Planet gears in a small gearhead would rub sideways on the part behind them. A loose washer is to separate the two, in two places: against a fixed aluminium face and against a turning steel carrier.
- Axial room between the planets' ends and the face behind: 0.7 mm. The planets should keep about 0.2 mm of it.
- Outside: the tips of a fixed ring gear, 32.8 mm in diameter, which may centre the washer. At the fixed face a 45-degree lead-in opens them to 34.2 mm.
- Inside: a sun gear 10.2 mm across its tips turns through the washer and must never touch it.
- Planets: 14 mm across, three of them, at radius 10.7 mm.
- Spur teeth, so the thrust is hardly more than the planets' own weight. Greased.
- 600 a year.

With almost no thrust, what counts is a hard, flat, thin surface. Hardened spring steel strip comes like that, so the washer is only laser-cut and tumbled to take off the burr.

At 0.5 mm thick it leaves the planets the 0.2 mm that they need. The outside diameter is 32.5 mm, so the ring gear's tips hold it to within 0.15 mm of centre, or 0.35 mm in the lead-in at the fixed face. The 12 mm bore clears the sun's tips by 0.89 mm all round. Pushed fully to one side in the lead-in, the washer still misses the sun by 0.89 - 0.35 = 0.54 mm. Laser cutting can be out by 0.1 mm on each diameter, which takes up to 0.1 mm off that gap and leaves 0.44 mm. With an 11 mm bore the gap would be only 0.04 mm before that loss, and the sun could rub on the washer. The gap is to be checked on the first parts.

Between those two edges it covers the planets' faces out to the ring's teeth.

The part in CadQuery (millimetres):

```python
"""Thrust washer."""

import cadquery as cq

SHEET_THIN = 0.5  # the strip's thickness
THRUST_D, THRUST_BORE = 32.5, 12  # the bore clears the sun even with the washer pushed to one side

inside = THRUST_BORE
outside = THRUST_D
width = SHEET_THIN

ring = cq.Workplane("XY").circle(outside / 2).circle(inside / 2).extrude(width)

result = ring
```
